Design the shaft of a miniature outrunner with a pressed-on propeller. Heights count from the motor's seat, upward positive.

From the top down it meets:
- the propeller's hub, 8.1 to 12.8 mm, with a 1.45 mm bore;
- the rotor's cap, 6.6 to 8.1 mm, with a 1.48 mm hole;
- two sintered bronze bushes with 1.53 mm bores, from 6.3 to 4.6 mm and from 1.2 to -0.5 mm;
- two thrust washers outside the bushes, down to -0.7 mm;
- a DIN 6799 clip of size 1.2, 0.3 mm thick, which keeps the rotor from lifting out.

The floor is at -2.0 mm, and the shaft mustn't touch it. The propeller pulls up with 0.33 N and takes up to 1.9 mN m at 41,000 rpm. In a crash the rotor pulls any way with 2.4 N. These heights are with the rotor lifted; at rest it drops 0.1 mm. 40,000 a year are needed.

Strength isn't the issue: 2.4 N at its top bend it with 2.4 x 6.5 / 0.33 = 47 MPa. Wear is. At 41,000 rpm the surface rubs in the bushes at 3.2 m/s, so I choose 420 stainless steel, hardened and then ground centreless. Grinding also holds the 1.5 mm diameter on which every fit depends: 0.03 mm of play in the bushes, 0.02 mm of grip in the cap and 0.05 mm in the propeller.

The shaft is 14.55 mm long, from -1.75 mm, which is 0.25 mm off the floor, or 0.15 mm with the rotor at rest, to the top of the hub at 12.8 mm. Cropping wire and pointing it in a header wastes almost nothing. The 0.15 mm chamfers lead it into cap and hub.

The groove is 1.2 mm in diameter and 0.4 mm wide, so the 0.3 mm clip snaps in freely. Its lower wall is at -1.0 mm, right under the clip, and 0.75 mm of shaft below takes the lift.

CAD program (CadQuery, mm):

```python
"""Shaft."""

import cadquery as cq

PILOT_H = 0.3
BREAK = 0.15
BUSH_FLANGE_T = 0.2
WASHER_T = 0.2
SHAFT_D = 1.5
SHAFT_FOOT = -1.75
SHAFT_TOP = 12.8
CLIP_T = 0.3
GROOVE_D = 1.2
GROOVE_W = 0.4
CLIP_H = -PILOT_H - BUSH_FLANGE_T - WASHER_T - CLIP_T

groove = (
    cq.Workplane("XY", origin=(0, 0, CLIP_H))
    .circle(SHAFT_D)
    .circle(GROOVE_D / 2)
    .extrude(GROOVE_W)
)

shaft = (
    cq.Workplane("XY", origin=(0, 0, SHAFT_FOOT))
    .circle(SHAFT_D / 2)
    .extrude(SHAFT_TOP - SHAFT_FOOT)
    .edges("%CIRCLE")
    .chamfer(BREAK)
    .cut(groove)
)

result = shaft
```
